- A white cover for the back of a prosthetic wrist. It turns endlessly with the hand, inside the mouth of the forearm shell.
- Datum: the wrist's turning axis, at the hinge that bends the hand. x runs toward the hand.
- Underneath is a dark sleeve whose surface lies 1.7 mm below the finished skin. Two M2 screws with 4 mm heads hold the sleeve, at x = −15, y = ±6.3. They must stay reachable.
- White side panels begin at y = ±16.6. A dark line should show between the panels.
- The forearm's mouth is a rounded cone about the turning axis. The cuff may fill a radius of 19 mm at x = −49.5, 21.5 mm at x = −48.5, 25.3 mm at x = −44.5 and 30 mm at x = −37.
- The hand's seam is an arc of 150 mm radius that crosses the middle at x = 10.
- Only handling loads. 50 a year.

Nothing but touch loads this panel, so it can be a thin skin bonded to the sleeve. It is 1.6 mm thick, which leaves 0.1 mm for adhesive under a flush surface. It is sintered in PA12, filled and painted: the double curve then needs no mould, and the paint matches the neighbouring panels.

The panel is 30 mm wide. Its edges stop 1.6 mm short of the side panels, and the dark sleeve shows through as the line that is wanted.

Toward the forearm the edge is cut to the cone, so the same gap remains at every angle as the hand turns. Toward the hand it follows the 150 mm arc.

Two 4.8 mm holes lie over the sleeve's screws. The 4 mm heads pass through them, so the sleeve can be unscrewed with the panel still bonded on. They are on the back of the wrist, out of sight from the palm.

CAD program (build123d, mm):

```python
"""Cuff back panel. The origin is on the elbow's axis: the brief's datum lies at x = 265, z = -3.5 here, and +Z points out of the palm."""

import math
from bisect import bisect
from functools import cache
from itertools import accumulate
from build123d import *

WRIST_Z = -3.5  # the axis that the hand turns about
WRIST = Pos(0, 0, WRIST_Z)
FOREARM = [(-3, -30, 39.5, -41, 16, 2.3, -11), (10, -36, 43.5, -44, 19, 2.3, -12), (28, -41, 47.5, -46, 20, 2.3, -12), (55, -43.5, 48.5, -45, 21.5, 2.4, -12), (85, -41.5, 44, -40, 22, 2.5, -10),
           (125, -37, 36.5, -32, 19.5, 2.6, -8), (170, -32, 31.5, -26, 17.5, 2.7, -6), (210, -31, 30.5, -24, 17, 2.8, -4), (240, -32.5, 32, -23.5, 19.5, 3, -2)]
CUFF = [(200, -31, 30.5, -24.5, 17, 2.8, -4), *FOREARM[-2:], (258, -34.5, 35, -23, 21.5, 3.1, 0), (272, -37.5, 39.5, -22, 23, 3.2, 2), (281, -40, 43, -21.5, 24, 3.2, 3)]
CUFF_CONE = [(215.5, 19), (216.5, 21.5), (220.5, 25.3), (228, 30), (236, 34.8)]  # x, radius: the cuff turns in the forearm
CUFF_END, CUFF_END_R, CUFF_END_Y = 275, 150, 3
CUFF_BACK_HALF = 15
PANEL = 1.6


def outline_at(x, y0, y1, z0, z1, n, mid):
    """The outline across X at x: y0 to y1 wide at height mid, z0 to z1 high. n: 2 an ellipse, 6 nearly square."""
    y, half, edges = (y0 + y1) / 2, (y1 - y0) / 2, []
    for high, power in zip((z1 - mid, z0 - mid), n):
        turns = [k * math.pi / 400 for k in range(401)]
        rise = [abs(math.sin(t)) ** (2 / power) if 0 < k < 400 else 0 for k, t in enumerate(turns)]
        fine = [complex(y + half * math.copysign(abs(math.cos(t)) ** (2 / power), math.cos(t)), mid + high * r) for t, r in zip(turns, rise)]
        run = [0, *accumulate(abs(b - a) for a, b in zip(fine, fine[1:]))]
        spots = [(bisect(run, s := run[-1] * k / 12) - 1, s) for k in range(1, 12)]
        points = [fine[0], *(fine[i] + (fine[i + 1] - fine[i]) * ((s - run[i]) / (run[i + 1] - run[i])) for i, s in spots), fine[-1]]
        ways = [Vector(0, 0, way * high).normalized() * (run[-1] / 12) for way in (1, -1)]
        edges.append(Edge.make_spline([Vector(x, p.real, p.imag) for p in points], ways, parameters=list(range(13)), scale=False))
    return Wire(edges)


def evened(rows, count):
    """Rows at even steps, on curves that pass through the given ones and never overshoot them."""
    flat = [(*r[:5], *(r[5] if isinstance(r[5], tuple) else (r[5], r[5])), r[6]) for r in rows]
    steps = [math.hypot(b[0] - a[0], max(abs(v - u) for u, v in zip(a[1:5], b[1:5]))) for a, b in zip(flat, flat[1:])]
    rates = [[(v - u) / h for u, v in zip(a, b)] for a, b, h in zip(flat, flat[1:], steps)]
    slopes = [rates[0], *([2 * p * q / (p + q) if p * q > 0 else 0 for p, q in zip(a, b)] for a, b in zip(rates, rates[1:])), rates[-1]]
    out = []
    for i in range(count):
        s, k = i * sum(steps) / (count - 1), 0
        while k < len(steps) - 1 and s > steps[k]:
            s, k = s - steps[k], k + 1
        t, h = s / steps[k], steps[k]
        r = [(1 + 2 * t) * (1 - t) ** 2 * a + t * (1 - t) ** 2 * h * p + t * t * (3 - 2 * t) * b + t * t * (t - 1) * h * q for a, b, p, q in zip(flat[k], flat[k + 1], slopes[k], slopes[k + 1])]
        out.append((*r[:5], (r[5], r[6]), r[7]))
    return out


def body(rows, wall=0.0, at=Plane.XY, count=14):
    """A smooth solid along X through rows. wall: what lies so far inside the skin (outside, if negative), run on past both ends."""
    rows = evened(rows, count)
    if wall:
        near = [(rows[max(k - 1, 0)], rows[min(k + 1, len(rows) - 1)]) for k in range(len(rows))]
        rows = [(r[0], *(r[i] + wall * math.hypot(1, (b[i] - a[i]) / (b[0] - a[0])) * (1 if i % 2 else -1) for i in range(1, 5)), *r[5:]) for r, (a, b) in zip(rows, near)]
        rows = [(rows[0][0] - 0.2, *rows[0][1:]), *rows[1:-1], (rows[-1][0] + 0.2, *rows[-1][1:])]
    return Solid.make_loft([at * outline_at(*r) for r in rows])


CUT, KEEP = Mode.SUBTRACT, Mode.INTERSECT
X, Y, Z = Vector(1, 0, 0), Vector(0, 1, 0), Vector(0, 0, 1)


def polar(r, angle):
    return r * math.cos(math.radians(angle)), r * math.sin(math.radians(angle))


def block(x0, x1, y0, y1, z0, z1):
    return Solid.make_box(abs(x1 - x0), abs(y1 - y0), abs(z1 - z0), Plane((min(x0, x1), min(y0, y1), min(z0, z1))))


def rod(at, along, d, length):
    return Solid.make_cylinder(d / 2, length, Plane(at, z_dir=along))


def spun(points, about, grow=0.0, start=0, sweep=360):
    """A body about the X or Y axis under a smooth curve through (place along the axis, radius); about Y it may run from the angle start, +X toward +Z."""
    axis, out = (Axis.X, Y) if about == "x" else (Axis((0, 0, 0), -Y), Vector(polar(1, start)[0], 0, polar(1, start)[1]))
    along = X if about == "x" else Y
    curve = Edge.make_spline([along * a + out * r for a, r in points])
    if grow:
        normal = lambda t: (out * (curve % t).dot(along) - along * (curve % t).dot(out))
        curve = Edge.make_spline([curve @ (k / 12) + normal(k / 12) * grow for k in range(13)])
    a, b = curve @ 0, curve @ 1
    corners = [b, along * b.dot(along), along * a.dot(along), a]
    return Solid.revolve(Face(Wire([curve, *(Edge.make_line(p, q) for p, q in zip(corners, corners[1:]))])), sweep, axis)


def largest(part):
    return max(part.solids(), key=lambda solid: solid.bounding_box(optimal=False).diagonal)


def cuff_cone(grow=0.0):
    return WRIST * spun(CUFF_CONE, "x", grow)


MOUNT_X = (247, 253)
MOUNT_BOTTOM = -18.7
CARRIER_SCREWS = [(sum(MOUNT_X) / 2, y, MOUNT_BOTTOM) for y in (6.3, -6.3)]


def before_palm(less=0.0):
    """All that lies on the elbow's side of the seam between cuff and palm."""
    return rod((CUFF_END - CUFF_END_R, CUFF_END_Y, -50), Z, 2 * (CUFF_END_R - less), 100)


@cache
def cuff_shell():
    with BuildPart() as shell:
        add(body(CUFF, count=10))
        add(body(CUFF, PANEL, count=10), mode=CUT)
        add(cuff_cone() + block(CUFF_CONE[-1][0], 300, -60, 60, -60, 60), mode=KEEP)
        add(before_palm(), mode=KEEP)
    return shell.part


with BuildPart() as panel:
    add(cuff_shell())
    add(block(200, 300, -CUFF_BACK_HALF, CUFF_BACK_HALF, -60, 0), mode=KEEP)
    add([rod(p, -Z, 4.8, 10) for p in CARRIER_SCREWS], mode=CUT)

result = largest(panel.part)
```
